Inside a 250 V connector, this block holds three contacts and keeps an earthed lock plate apart from the live pins. Millimetres: x from the connector's face, y across, z toward earth.

- Room: 24.6 x 16.6 at x = 1.5, corners R2, widening 0.6° per side to a cover at x = 25.
- Pins 6 x 2 at (±6.5, -4) and (0, 4).
- Contacts at each pin, pushed in from behind: 5 wide and up to 4.2 high from x = 7.2. From x = 16.5 a fold, 3.6 high, reaches 4.4 to one side: inward for the live ones, +y for earth.
- Lock plate, x = 5.7 to 6.9, tilting 16° forward: leg 4.4 wide, z = -8.1 to 0; head 10.6 wide to z = 8.1. A ledge fills the space before its heel.
- Slider and spring: y below -5.6, z = 0 to 6, full length.
- 2,000 V test; 100,000 a year.

Everything goes in from one end or the other, so this is a straight-pull moulding in PA6-GF30 V0, 0.1 mm clear of its room on each side.

The plate's leg passes close between the live pins. The block therefore runs forward to the room's front wall and sleeves each live pin in a 6.4 x 2.6 mm slot. Between slot and leg stands 0.9 mm of plastic. The lock's chamber is cut from the front and ends at x = 7.1, 0.2 mm behind the square plate, and at x = 7.5 behind the heel, which swings back.

From behind come three pockets of 6.6 x 4.4 mm, high enough for the contact's leaves to spread. A side pocket for each fold ends at x = 16.4 and stops the contact on its way in.

The slider and spring run in an open channel on one side of earth. The opposite corner is cored out with a 4.2 x 7.4 mm pocket, to keep the walls even. A groove between line and neutral lengthens the surface path.

The model, in FreeCAD:

```python
"""Contact holder."""

import math

import FreeCAD as App
import Part
from FreeCAD import Vector

DRAFT = 0.6
WALL = 1.5
RIB = 1.2
PLAY = 0.2
POLE_PITCH, ROW_Z = 13, 4
POLES = [(-POLE_PITCH / 2, -ROW_Z), (POLE_PITCH / 2, -ROW_Z), (0, ROW_Z)]
NOSE_W = 28
NOSE_H = 20
SLOT_W, SLOT_H = 6.6, 2.6
ROOM_W, ROOM_H, ROOM_R = 24.6, 16.6, 2
COVER_X = 25
HOLDER_PLAY, GROOVE_W, GROOVE_TOP = 0.1, 1.4, 0.6
CORING, CORING_AT = (4.2, 7.4, 1), (8.8, 3)  # width, height and corner radius
PLATE_T = 1.2
HEAD_W = 10.6
LEG_W = 4.4
PIVOT_X = 5.7
PIVOT_Z = -6.5
CHAMBER_X = PIVOT_X + PLATE_T + PLAY
BAR_H = 6
FORK_Y = -5.6
STRIP_T, BEND_R, FOLD_Y = 0.6, 1.2, 2.6
BOX_X = 16.5
POCKET_H = 4.4
FOLD_R = BEND_R + STRIP_T
CONTACT_AT = [
    App.Placement(Vector(0, y, z), App.Rotation(Vector(1, 0, 0), 180 if y > 0 else 0))
    for y, z in POLES
]  # the folds of line and neutral face each other


def rectangle(x, width, height, radius=0, at=(0, 0)):
    corners = [
        Vector(x, at[0] + i * width / 2, at[1] + j * height / 2)
        for i, j in ((-1, -1), (1, -1), (1, 1), (-1, 1))
    ]
    if not radius:
        return Part.makePolygon(corners + corners[:1])
    arcs = []
    for i, corner in enumerate(corners):
        before = (corners[i - 1] - corner).normalize() * radius
        after = (corners[(i + 1) % 4] - corner).normalize() * radius
        middle = corner + (before + after) * (1 - math.sqrt(0.5))
        arcs.append((corner + before, middle, corner + after))
    edges = []
    for i, arc in enumerate(arcs):
        edges.append(Part.Arc(*arc).toShape())
        edges.append(Part.LineSegment(arc[2], arcs[(i + 1) % 4][0]).toShape())
    return Part.Wire(edges)


def drafted(xs, width, height, radius=0, grow=0, at=(0, 0)):
    """A rectangle drawn along x; it grows (1) or shrinks (-1) by the draft on its way."""
    spread = grow * (xs[1] - xs[0]) * math.tan(math.radians(DRAFT))
    start = rectangle(xs[0], width, height, radius, at)
    end = rectangle(
        xs[1], width + 2 * spread, height + 2 * spread, radius + spread if radius else 0, at
    )
    return Part.makeLoft([start, end], True, True)


def block(xs, ys, zs, grow=0):
    """The same between pairs of coordinates."""
    return drafted(xs, abs(ys[1] - ys[0]), abs(zs[1] - zs[0]), 0, grow, (sum(ys) / 2, sum(zs) / 2))


def across(width):
    return -width / 2, width / 2


def housing_room(play=0):
    return drafted((WALL, COVER_X), ROOM_W - 2 * play, ROOM_H - 2 * play, ROOM_R - play, 1)


def lock_chamber():
    """The room for the lock plate's head, leg and heel, and the groove that parts line from neutral."""
    front, leg = (WALL, CHAMBER_X), across(LEG_W + 2 * PLAY)
    head = block(front, (-NOSE_W / 2, HEAD_W / 2 + PLAY), (-PLAY - 0.1, NOSE_H / 2), -1)
    return head.multiFuse([
        block(front, leg, (-NOSE_H / 2, 0), -1),
        block((WALL, CHAMBER_X + 2 * PLAY), leg, (-NOSE_H / 2, PIVOT_Z), -1),
        block((WALL, COVER_X), across(GROOVE_W + 2 * PLAY), (-NOSE_H / 2, GROOVE_TOP), -1),
    ])


def holder_outside():
    return housing_room(HOLDER_PLAY).cut(lock_chamber())


def make_contact_holder():
    """Stands on the housing's front wall, so that it sleeves line and neutral past the lock."""
    leaves = drafted((CHAMBER_X, COVER_X), SLOT_W, POCKET_H, 0.4, 1)
    fold = block((BOX_X - 0.1, COVER_X), (0, FOLD_Y + FOLD_R + 0.1), across(2 * FOLD_R + 0.1), 1)  # its end stops the contact
    holder = holder_outside()
    for room in (leaves, fold, drafted((WALL, CHAMBER_X), SLOT_W - PLAY, SLOT_H, 0, 1)):
        for place in CONTACT_AT:
            holder = holder.cut(room.transformed(place.toMatrix()))
    # channel for slider and spring, and a cored-out corner opposite
    return (
        holder
        .cut(block((CHAMBER_X, COVER_X), (-NOSE_W / 2, FORK_Y + PLAY), (-PLAY, BAR_H + PLAY), 1))
        .cut(drafted((WALL + RIB, COVER_X), *CORING, 1, CORING_AT))
        .removeSplitter()
    )


result = make_contact_holder()
Part.show(result)
```
